- This upright piece joins a walking robot's hip bracket to the drive that swings the leg sideways, and holds the swing shaft's bearing.
- Datum: the swing axis, and the rear end of the bracket's bar; z is up.
- Bar end: 26 mm wide, z = 36 to 44, with M4 threads at x = ±4 and 3 mm dowels at x = ±10, all at z = 40.
- Bearing: 10 x 19 x 5 mm, its rear face 8 mm behind the bar's end. A ring on the shaft keeps it from moving back.
- The drive sits against the rear through a 12 mm spacer that ends at z = 36, with M3 screws from the front at x = ±13.5 and 3 mm dowels at x = ±4.5, all at z = 29.5; these dowels reach 6 mm in.
- The swinging hip block passes 0.7 mm in front of the bar's end, but stays clear of the M3 screws' heads, which stand 3 mm out there. Nothing may rise above z = 45.
- Load: 20 N m peak about the axis, and about 220 N across it at the bearing.
- Two a year.

The bearing's place sets the thickness: a 5 mm seat bored from the rear, plus a 3 mm shoulder in front with a 16 mm hole, makes 8 mm. The ring behind the bearing then keeps it in the seat, with 0.3 mm of end play so that the drive's screws don't load the bearings.

All of the drive's torque crosses this plate, so I mill it from 6061 and let dowels carry it. If the two drive dowels, 9 mm apart, take 20 N m alone, each sees 2.2 kN, or 123 MPa over 3 x 6 mm of hole. The pair to the bar is 20 mm apart and sees 1 kN each, 42 MPa. Both are well under the metal's yield. All four holes are reamed together with the mating pieces, the drive's pair once the shaft has found its place in the bearing.

The body is 26 mm wide like the bar, which leaves 3.5 mm beside the bearing. It widens to 35 mm only at the drive's screws.

The part in build123d (millimetres):

```python
"""Rear cheek. Here y is up, and z runs rearward from the face on the bar's end."""

from typing import NamedTuple
from build123d import *

PLATE = 2.5
LEAD_IN = 0.3
PITCH = {2: 0.4, 2.5: 0.45, 3: 0.5, 4: 0.7, 5: 0.8, 16: 1}  # M16 is a fine thread
CLEAR = {2: 2.4, 2.2: 2.6, 2.9: 3.4, 3: 3.4, 4: 4.5, 5: 5.5}
BEARINGS = {"6800": (10, 19, 5, 12.9), "686": (6, 13, 5, 8.2)}  # bore, outside, width, inner ring
SEAT_PRESS = 0.01  # housing seats are this much under the outer ring
MOTOR_PLATE_Z = 25.5
MOTOR_PLATE_T = 8
MOUNT_Y, MOUNT_PIN_Y, MOUNT_Z = 13.5, 4.5, MOTOR_PLATE_Z + MOTOR_PLATE_T / 2
PIN_D = 3
BAR_W = 26
BAR_Z = 36
BAR_T = 8
CHEEK_T = 8
CHEEK_BOTTOM = -13
FRONT_SCREW_X = 8.5  # for another piece; it makes no hole here
REAR_SCREW_X, REAR_PIN_X = 4, 10  # the rear cheek takes the roll torque, so its dowels lie outside
Z = Vector(0, 0, 1)
UP = (Align.CENTER, Align.CENTER, Align.MIN)
SUB = Mode.SUBTRACT
BOTH = (-1, 1)


def frame(at=(0, 0, 0), z=Z, x=None):
    return Location(Plane(at, x_dir=x, z_dir=z))


def level(points, z):
    return [(x, y, z) for x, y in points]


def mirrored(half):
    """An outline from its +x half."""
    return [*half, *((-p[0], *p[1:]) for p in half[::-1] if p[0])]


def outline(points):
    """A polygon; a third number rounds that corner."""
    with BuildSketch() as shape:
        Polygon(*(p[:2] for p in points), align=None)
        for x, y, r in (p for p in points if len(p) > 2):
            fillet(shape.vertices().sort_by_distance((x, y, 0))[0], r)
    return shape.sketch


class Holes(NamedTuple):
    """kind: cut (with the outline, or printed), drill, tap, ream, match (reamed with its mates), seat (bored, with a shoulder) or flat (a counterbore)."""

    kind: str
    d: float
    at: list
    depth: float
    along: Vector = -Z
    blind: bool = False

    @property
    def core(self):
        return round(self.d - PITCH[self.d], 2) if self.kind == "tap" else round(self.d - 0.2, 1) if self.kind in ("ream", "match") else self.d

    @property
    def drilled(self):
        return self.depth + self.blind * (3 * PITCH[self.d] if self.kind == "tap" else 1 if self.kind in ("ream", "match") else 0)


def drill(*table):
    for h in table:
        with Locations(*(frame(p, h.along) for p in h.at)):
            Cylinder(h.d / 2, h.depth, align=UP, mode=SUB)
            if h.kind in ("ream", "seat") and h.d > 4:
                Cone(h.d / 2 + LEAD_IN, h.d / 2, LEAD_IN, align=UP, mode=SUB)
            if h.blind:
                Cylinder(h.core / 2, h.drilled, align=UP, mode=SUB)
                with Locations((0, 0, h.drilled)):
                    Cone(h.core / 2, 0, 0.3 * h.core, align=UP, mode=SUB)


def through(d, points, t=PLATE, kind="cut"):
    return Holes(kind, d, level(points, t), t)


MOUNT, MOUNT_PINS = ([(s * y, MOUNT_Z) for s in BOTH] for y in (MOUNT_Y, MOUNT_PIN_Y))
BIG = BEARINGS["6800"]
BIG_SEAT, SMALL_SEAT = (round(size[1] - SEAT_PRESS, 2) for size in BEARINGS.values())


def plate(sketch, holes, t=PLATE):
    with BuildPart() as part:
        extrude(sketch, t)
        drill(*holes)
    return part.part


BAR_TOP = BAR_Z + BAR_T
FRONT_SCREWS, REAR_SCREWS, REAR_PINS = ([(s * x, BAR_Z + BAR_T / 2) for s in BOTH] for x in (FRONT_SCREW_X, REAR_SCREW_X, REAR_PIN_X))
REAR_CHEEK_HOLES = [Holes("seat", BIG_SEAT, [(0, 0, CHEEK_T)], BIG[2]), through(16, [(0, 0)], CHEEK_T, "flat"), through(CLEAR[4], REAR_SCREWS, CHEEK_T, "drill"), through(CLEAR[3], MOUNT, CHEEK_T, "drill"),
                    through(PIN_D, REAR_PINS + MOUNT_PINS, CHEEK_T, "match")]

ear = MOUNT_Y + 4

result = plate(outline(mirrored([(BAR_W / 2, CHEEK_BOTTOM, 4), (BAR_W / 2, MOUNT_Z - 14, 6), (ear, MOUNT_Z - 4, 4), (ear, MOUNT_Z + 4, 4), (BAR_W / 2, BAR_TOP)])), REAR_CHEEK_HOLES, CHEEK_T)
```
